Close the free end of a floor robot's brush roller and hold the steel pin that it turns on. Zero is the end face of the roller's tube, and outward is positive.

The tube is ABS, 23 mm outside, with an 18 mm bore that narrows inward at 0.55° a side. The pin is 3 mm across and 14 mm long, knurled near its inner end, and must stand from −4.5 to 9.5 mm. A small ball bearing sits on it from 6 to 9 mm, in a fixed cap whose 24 mm flange begins at 2.8 mm.

The roller turns at 1,300 rpm. Knocks from door sills put up to 10 N sideways on the bearing. Pet hair travels along the tube and must not reach the bearing. The robot sells 60,000 a year, with one of these in each.

The pin is a short cantilever, so its grip matters most. A 6.5 mm boss runs back to −5 mm inside the plug, and its 2.96 mm bore holds the pin over 5.9 mm, between the bore's lead-in and the bevel on the pin's end. With 10 N at the bearing's middle, 5.8 mm out from that grip, the pressure at its edge is 10 / (3 × 5.9) × (4 + 6 × 5.8 / 5.9), about 5.6 MPa. That suits ABS, which also welds to the tube.

The bore goes right through, so air escapes as the pin is pressed in and the mould's core pin is simple.

The plug is 6 mm long with the tube's own taper, which centres it without play. Between plug wall and boss it is hollow, so the walls stay about 2 mm and don't sink.

Against hair I add a disc, 28 mm across and 2 mm thick. It stands 2 mm beyond the cap's flange all round, with a 0.8 mm running gap.

CAD program (build123d, mm):

```python
"""Idle end."""

import math
from build123d import *

WALL = 2.0
DRAFT = 0.6
PRESS = 0.04
LEAD = 0.3
CORE_BORE = 18
BORE_DRAFT = 0.55
CUT = Mode.SUBTRACT


def lean(height):
    return rise(height, DRAFT)


def rise(run, angle):
    return run * math.tan(math.radians(angle))


def discs(d, *centres):
    with BuildSketch() as sketch:
        with Locations(*(centres or [(0, 0)])):
            Circle(d / 2)
    return sketch.sketch


def outline(*corners):
    """A polygon; a corner's third number is its radius."""
    points = [c[:2] for c in corners]
    turn = sum(a[0] * b[1] - a[1] * b[0] for a, b in zip(points, points[1:] + points[:1]))
    with BuildSketch() as sketch:
        Polygon(*(points if turn > 0 else points[::-1]), align=None)
        for x, y, r in (c for c in corners if len(c) == 3):
            fillet(sketch.vertices().sort_by_distance((x, y, 0))[0], r)
    return sketch.sketch


def pad(sketch, start, end, draft=DRAFT, on=Plane.XY, mode=Mode.ADD):
    """Extrudes a sketch from one level to another, narrowing by the draft."""
    way = on.z_dir * math.copysign(1, end - start)
    faces = [on.offset(start) * face for face in sketch.faces()]
    extrude([f if f.normal_at().dot(way) > 0 else -f for f in faces], amount=abs(end - start), dir=way, taper=draft, mode=mode)


def pocket(sketch, start, end, draft=DRAFT, on=Plane.XY):
    pad(sketch, start, end, draft, on, CUT)


def posts(d, centres, foot, tip, on=Plane.XY):
    """Round bosses, d across at the tip."""
    pad(discs(d + 2 * lean(abs(tip - foot)), *centres), foot, tip, on=on)


def holes(d, centres, mouth, end, on=Plane.XY, lead=LEAD, taper=False):
    """Cored holes with a lead-in."""
    way = math.copysign(1, end - mouth)
    entry = [(d / 2 + lead, mouth), (d / 2, mouth + way * lead)] if lead else [(d / 2, mouth)]
    pin = Solid.revolve(Plane.XZ * outline((0, mouth), *entry, (d / 2 - taper * lean(abs(end - mouth) - lead), end), (0, end)).faces()[0], 360, Axis.Z)
    add([on.location * Pos(*c) * pin for c in centres], mode=CUT)


ORIGIN = [(0, 0)]


def roller_end():
    """The hair shield and the plug that both ends of the roller have; z runs outward from the core's end."""
    pad(discs(28), 0, WALL, 0)
    pad(discs(CORE_BORE), 0, -6, BORE_DRAFT)
    pocket(discs(CORE_BORE - 3.6), -6, 0)


with BuildPart() as end:
    roller_end()
    posts(6.5, ORIGIN, 0, -5)
    holes(3 - PRESS, ORIGIN, WALL, -5)

result = end.part
```
